A desk lamp's base needs ballast of 1.4 to 2.0 kg, 40,000 a year, filling a sheet cover 158.4 mm across inside. Measured down from the cover's underside, the cover's rim ends at 24.2 mm, and the ballast must reach 24.7 mm so that it, not the rim, presses on the felt pad below. An M10 lamp pipe comes down the axis to 14.7 mm and clamps the ballast with a toothed washer and two nuts, 14 mm across flats and 6.5 mm high together; a 6.2 mm cord enters at the back, 14.2 mm down, through a bushing 12 mm wide that reaches in to 71 mm from the axis. Inside, two M4 × 8 screws hold earth terminals (a 2.5 mm stack) and a cord clip (3.2 mm), and the earth screw needs bare metal.

The brief wants mass in a shallow disc, with room for nuts and cord. Cast iron is dense, cheap to sand cast, and takes the earth screw's thread directly.

At 155 mm across and 24.7 mm high, a solid disc would weigh 3.3 kg. Four pockets and a cord channel, 18 mm deep from below, bring it to about 1.7 kg. Ribs 6 mm wide and a rim at least 8 mm wide remain to carry the felt.

The channel, 30 mm wide, runs from the centre out through the back. It takes the nuts with room for a socket, then the screws, the clip and the bushing. The 6.7 mm left above it lets both nuts sit fully on the pipe and gives the earth screw 5.5 mm of thread without touching the cover.

Walls have 2 degrees of draft, and the pockets' corners are rounded for the sand. The pipe hole is drilled to 10.5 mm and the two M4 holes are tapped after casting.

The model, in CadQuery:

```python
"""Weight. z = 0 is its underside, on the felt, and z runs up; the cover's underside, the brief's datum, is at z = 24.7. The back is at +Y."""

import math
import cadquery as cq

THREAD_HOLE = 10.5
BASE_TOP = 27
COVER_T = 0.8
FELT_T = 1.5
WEIGHT_D, WEIGHT_RIM, WEIGHT_RIB, WEIGHT_EDGE, WEIGHT_FILLET, SAND_DRAFT = 155, 9, 6, 2, 3, 2
WEIGHT_H = BASE_TOP - COVER_T - FELT_T
RECESS_W, RECESS_H = 30, 18  # room for the base nut, the earth screw and the cord
BASE_SCREW_X, EARTH_Y, CLIP_Y = 6.5, 36, 51  # screws of the earth wire and the cord clip
EARTH_D = 4


def tan(degrees):
    return math.tan(math.radians(degrees))


BASE_SCREWS = [(BASE_SCREW_X, EARTH_Y), (BASE_SCREW_X, CLIP_Y)]
machined = True

r = WEIGHT_D / 2
pockets = (  # the ribs between them carry the felt
    cq.Sketch()
    .circle(r - WEIGHT_RIM)
    .rect(WEIGHT_D, WEIGHT_RIB, mode="s")
    .rect(WEIGHT_RIB, WEIGHT_D, mode="s")
    .circle(RECESS_W / 2 + WEIGHT_RIB, mode="s")
    .push([(0, r / 2)])
    .rect(RECESS_W + 2 * WEIGHT_RIB, r, mode="s")
    .reset()
    .vertices()
    .fillet(WEIGHT_FILLET + 1)
    .reset()
)
rooms = (
    cq.Workplane("XY")
    .placeSketch(pockets)
    .extrude(RECESS_H, taper=SAND_DRAFT)
    .faces(">Z")
    .edges()
    .fillet(WEIGHT_FILLET)
)
channel = (  # nut recess and cord channel
    cq.Workplane("XY")
    .center(0, r / 2)
    .slot2D(r + RECESS_W, RECESS_W, 90)
    .extrude(RECESS_H, taper=SAND_DRAFT)
    .faces(">Z")
    .edges()
    .fillet(WEIGHT_FILLET)
)

weight = (
    cq.Workplane("XZ")
    .polyline([(0, 0), (r - WEIGHT_H * tan(SAND_DRAFT), 0), (r, WEIGHT_H), (0, WEIGHT_H)])
    .close()
    .revolve(360, (0, 0, 0), (0, 1, 0))
    .faces(">Z")
    .edges()
    .fillet(WEIGHT_EDGE)
    .cut(rooms)
    .cut(channel)
)
if machined:
    weight = (
        weight.faces(">Z")
        .workplane(origin=(0, 0, 0))
        .hole(THREAD_HOLE)
        .pushPoints(BASE_SCREWS)
        .hole(EARTH_D)
    )

result = weight
```
